At the front of each rubber track a free-running wheel turns on a fixed M4 axle screw. Design what holds that screw under the plywood board and lets the fitter tension the belt.

Datum is the board's side edge. The axle lies 23 mm below the board's underside, square to the edge, and its inner washer, 9 mm across, bears in the plane of the edge. The wheel's middle is 26 mm outside it. The axle needs at least 6 mm of adjustment along the vehicle. The board has 3.4 mm holes 13.5 and 28.5 mm in from the edge, and 2.9 mm holes for 3 mm grooved pins, driven from below through the part, 21 mm in, 14 mm to each side. Expect 45 N upward at the wheel and 40 N of belt pull. Twenty a year, for dry floors.

Tension is set by sliding the axle, so the wall of this bent angle has a horizontal slot, 4.5 mm high with 8 mm between its centres. The screw clamps anywhere along it, and a 7 mm lock nut still bears on both lips.

I choose S355 sheet, 1.5 mm thick, laser-cut, bent and zinc-plated. With the wheel 26 mm out, 45 N bends the wall with about 113 MPa beside the slot, where 27.5 mm of its width is left. The wall ends 10 mm below the axle, which leaves 7.75 mm of steel under the slot; its corners are rounded by 8 mm.

Belt pull acts 47 mm out from the middle of the foot's two bolts and would swing the foot as far as the play in their 3.4 mm holes allows, since they stand only 15 mm apart. Two 3 mm pin holes, 28 mm apart, take that with about 67 N each. They are drilled after the bend, so that they are true to the wall.

The part in CadQuery (millimetres):

```python
"""Idler bracket, drawn upside down: z = 0 is the foot's face against the board, and +z points down from it.
The board's edge is at x = 1.5, the wall's outer face."""

import cadquery as cq

SIDES = (-1, 1)
M3_CLEAR = 3.4
M4_CLEAR = 4.5
DOWEL_D = 3
DOWEL_LEAD_IN = 3.6
BRACKET_T, BRACKET_W, BRACKET_H, BRACKET_FOOT = 1.5, 40, 23, 34
BRACKET_HOLES = (12, 27)  # from the wall's inner face
BRACKET_DOWELS = [(-sum(BRACKET_HOLES) / 2, j * 14) for j in SIDES]
TENSION_SLOT = 8
TOP_TAB_H = 10


def angle_section(foot, height, t):
    """A bent angle: the foot runs back along -x on z = 0, the wall stands from x = 0 to t."""
    return (
        cq.Workplane("XZ")
        .moveTo(-foot, 0)
        .lineTo(-t, 0)
        .tangentArcPoint((t, 2 * t), relative=False)
        .lineTo(t, height)
        .lineTo(0, height)
        .lineTo(0, 2 * t)
        .tangentArcPoint((-t, t), relative=False)
        .lineTo(-foot, t)
        .close()
    )


def make_idler_bracket():
    t = BRACKET_T
    slot = (
        cq.Workplane("YZ", origin=(0, 0, BRACKET_H))
        .slot2D(TENSION_SLOT + M4_CLEAR, M4_CLEAR)
        .extrude(t)
    )
    return (
        angle_section(BRACKET_FOOT, BRACKET_H + TOP_TAB_H, t)
        .extrude(BRACKET_W / 2, both=True)
        .edges("|X").edges(">Z").fillet(8)
        .edges("|Z").edges("<X").fillet(3)
        .cut(slot)
        .copyWorkplane(cq.Workplane("XY", origin=(0, 0, t)))
        .pushPoints([(-d, 0) for d in BRACKET_HOLES])
        .hole(M3_CLEAR)
        .copyWorkplane(cq.Workplane("XY", origin=(0, 0, t)))
        .pushPoints(BRACKET_DOWELS)
        .cskHole(DOWEL_D, DOWEL_LEAD_IN, 90)
    )


result = make_idler_bracket()
```
